A tow tractor follows magnetic tape. Its guide sensor turns with the steered wheel and must be held just ahead of it.

Measure from the front edge of the wheel's carrier, from the steering centreline and from the floor, in mm.
- The carrier's edge is 15 wide, centred 37.5 to the left of the centreline, looking ahead, with two M6 threads at heights 80 and 110.
- The sensor is 165 wide, 30 deep and 25 high and weighs 250 g. It sits centred, its underside at 25, its middle 25 ahead of the edge. Two M4 threads in its top are 100 apart.
- The tyre ends 15 behind the carrier's edge.
- The sensor reads a weak magnetic field, which its support must not distort.
- One per tractor, 150 a year.

Steel this close to the sensor would draw the tape's field aside, so the bracket is aluminium: 5052-H32, 3 mm, which also bends without cracking.

It is an L with one bend. The upright leg lies flat on the carrier's edge, with two 6.6 mm holes in line. The level leg lies on top of the sensor at 50 mm and reaches 40 mm forward, with 4.5 mm holes for its two screws. Both legs are up to 124 mm wide, so the metal reaches 12 mm beyond the centres of the sensor's screws.

All the fixing is on one side, so the far upper corner carries nothing. A slanting cut removes it and leaves metal on the line from the screws to the sensor. With 250 g to hold, stiffness is ample. The sheet stays unpainted.

CAD program (CadQuery, mm):

```python
"""Sensor bracket. Its origin is in line with the carrier's front edge, straight ahead of the steering axis and at floor height; -y points ahead and +x to the left."""

import cadquery as cq

LEG_X = 30
LEG_T = 15
SENSOR_SCREWS, SENSOR_Z, SENSOR_SIZE, SENSOR_PITCH, SHEET = (80, 110), 25, (165, 30, 25), 100, 3
SIDES = (1, -1)

low, top, half = SENSOR_Z + SENSOR_SIZE[2] + SHEET / 2, SENSOR_SCREWS[1] + 12, SENSOR_PITCH / 2 + 12

# Sheet bent at an inside radius of one thickness
bracket = (
    cq.Workplane("YZ")
    .moveTo(0, top)
    .lineTo(0, low + 1.5 * SHEET)
    .tangentArcPoint((-2 * SHEET, -2 * SHEET))
    .lineTo(-SENSOR_SIZE[1] - 10, low - SHEET / 2)
    .lineTo(-SENSOR_SIZE[1] - 10, low + SHEET / 2)
    .lineTo(-2 * SHEET, low + SHEET / 2)
    .tangentArcPoint((SHEET, SHEET))
    .lineTo(-SHEET, top)
    .close()
    .extrude(half, both=True)
)

corner = (
    cq.Workplane("XZ")
    .polyline([(-half, low + 18), (LEG_X - 8, top), (-half, top)])
    .close()
    .extrude(SHEET)
)
leg_holes = (
    cq.Workplane("XZ")
    .pushPoints([(LEG_X + LEG_T / 2, z) for z in SENSOR_SCREWS])
    .circle(6.6 / 2)
    .extrude(SHEET)
)
sensor_holes = (
    cq.Workplane("XY", origin=(0, 0, low + SHEET / 2))
    .pushPoints([(side * SENSOR_PITCH / 2, -SENSOR_SIZE[1] / 2 - 10) for side in SIDES])
    .circle(4.5 / 2)
    .extrude(-SHEET)
)

result = bracket.cut(corner).cut(leg_holes).cut(sensor_holes)
```
